Two thin plywood pieces sit on one 6 mm shaft, a rocker at the front and a keeper figure at the rear. They must turn with it without relying on clamping. Design an arm that locks each of them to the shaft, preferably one shape for both.

The shaft has flats 4.5 mm apart at both ends, parallel to each other, which end in shoulders. An M6 nut holds the arm against its shoulder. An M3 screw fixes the arm to the wood, 28.4 mm from the axis. Seen from the front, the keeper's screw lies 90° anticlockwise from the rocker's, and the flats lie midway between the two. There is room for 3 mm of thickness at either place.

If the keeper is caught in mid-swing, an arm passes about 0.8 N m. Four a year, for indoor use.

One shape can serve both ends if the slot is cut at 45° to the arm. Turn the arm over and it points 90° away on the same flats, which is just the angle between the two screws.

At 0.8 N m the M3 screw carries only 0.8 / 0.0284 = 28 N, which suits thin plywood. The flats see far more force because their lever is so short, so the arm is steel and uses the full 3 mm.

It is a plain bar with round ends, 14 mm wide. That leaves about 4 mm of steel round the shaft's hole. The slot is 4.6 mm across the flats, 0.1 mm over the shaft, so there is little lost motion. The round part has 0.2 mm of play, and the screw hole is 3.4 mm.

The arms are laser-cut from mild steel sheet, slot and all, and tumbled to remove sharp edges.

CAD program (CadQuery, mm):

```python
"""Drive arm."""

import math
import cadquery as cq

PIVOT_D = 6
PIVOT_FLATS = 4.5
DRIVE_ARM_T, DRIVE_ARM_W, FLATS_ANGLE, FLATS_PLAY = 3, 14, 45, 0.1  # one arm lies behind the rocker, and one, turned over, behind the keeper
WIRE_CLAMPS = [(7, -34), (5, 28)]  # on the rocker
CLEAR = {3: 3.4, 4: 4.5, 5: 5.5, 6: 6.6}
DRIVE_ARM_L = math.dist((0, 0), WIRE_CLAMPS[1])

pivot = (
    cq.Workplane("XY")
    .circle((PIVOT_D + 2 * FLATS_PLAY) / 2)
    .extrude(DRIVE_ARM_T)
    .intersect(
        cq.Workplane("XY")
        .transformed(rotate=(0, 0, FLATS_ANGLE))
        .rect(2 * PIVOT_D, PIVOT_FLATS + FLATS_PLAY)
        .extrude(DRIVE_ARM_T)
    )
)

result = (
    cq.Workplane("XY")
    .center(DRIVE_ARM_L / 2, 0)
    .slot2D(DRIVE_ARM_L + DRIVE_ARM_W, DRIVE_ARM_W)
    .extrude(DRIVE_ARM_T)
    .cut(pivot)
    .faces(">Z")
    .workplane(origin=(DRIVE_ARM_L, 0, 0))
    .hole(CLEAR[3])
)
```
